Each tier of a signal light passes six lines to the tier above, through a joint that is pushed down and turned 30°. This part carries one line. Heights count from the rim of the tier above.

1. Lower end: plated 1.2 mm hole in a 1.6 mm board, top face at -47.1 mm; 2 mm free below the board.
2. Deck from 2.5 to 4.5 mm, with a slot 1.2 mm wide. The slot starts over the hole and runs 16.4 mm, centre to centre. The part enters it from below, already fixed to its board.
3. Gold pad above: underside at 9.8 mm, met 14.6 mm along the slot. It wipes 7 mm, nearly in line with the slot, during the turn.
4. Contact force: 0.5 N or more, after tolerances.
5. Nothing may snag or swing out of place when the joint is open.
6. Current: 0.2 A at 24 V.
7. Quantity: 360,000 a year.

The head must pass a 1.2 mm slot, so the whole part lies in one plane: a 0.9 mm phosphor bronze wire, bent on a CNC machine with one radius of 1.8 mm. Gold over nickel keeps the contact resistance low.

The shank rises from 1.2 mm below the board and turns into an arm just above the deck. The arm slopes up at 13° to a rounded crest, which meets the pad at 9.8 mm and can slide either way. The tip then turns down into the same slot and ends 1.5 mm under the deck, so the arm can neither swing nor catch.

The shape shown is the pressed one. Free, the crest stands 1.5 mm higher, and the tip stays in the slot. The arm alone would be stiff, at 3.4 N/mm; the 50 mm shank bends with it and softens it to below 1 N/mm. The force is an estimated 1.1 N, to be measured. The bending stress is 1.1 x 14.6 / 0.072 = 220 MPa, low for spring wire.

CAD program (build123d, mm):

```python
"""Contact wire."""

from math import atan2, degrees, radians, tan
from build123d import *

tier = 58.5
deck_z = 4.5
wire_d = 0.9
wire_bend = 1.8
tail = 1.2
shank_r, crest_r, crest_angle, tip_z = 19, 13.5, 50, 1
pad_z = 9.8
crest_z = pad_z - wire_d / 2 - wire_bend
arm = Vector(crest_r, 0).rotate(Axis.Z, -crest_angle) - Vector(shank_r, 0)
reach = arm.length + wire_bend
arm_slope = degrees(atan2(crest_z - deck_z, arm.length - wire_bend))
wire_foot_z = pad_z - tail - tier
foot_z = wire_foot_z

heel_z = deck_z + wire_bend * tan(radians(45 - arm_slope / 2))
with BuildPart() as contact:
    with BuildLine(Plane.XZ) as path:
        FilletPolyline((0, foot_z), (0, heel_z), (reach, heel_z + reach * tan(radians(arm_slope))), (reach, tip_z), radius=wire_bend)
    with BuildSketch(Plane.XY.offset(foot_z)):
        Circle(wire_d / 2)
    sweep(path=path.wire())

result = contact.part
```
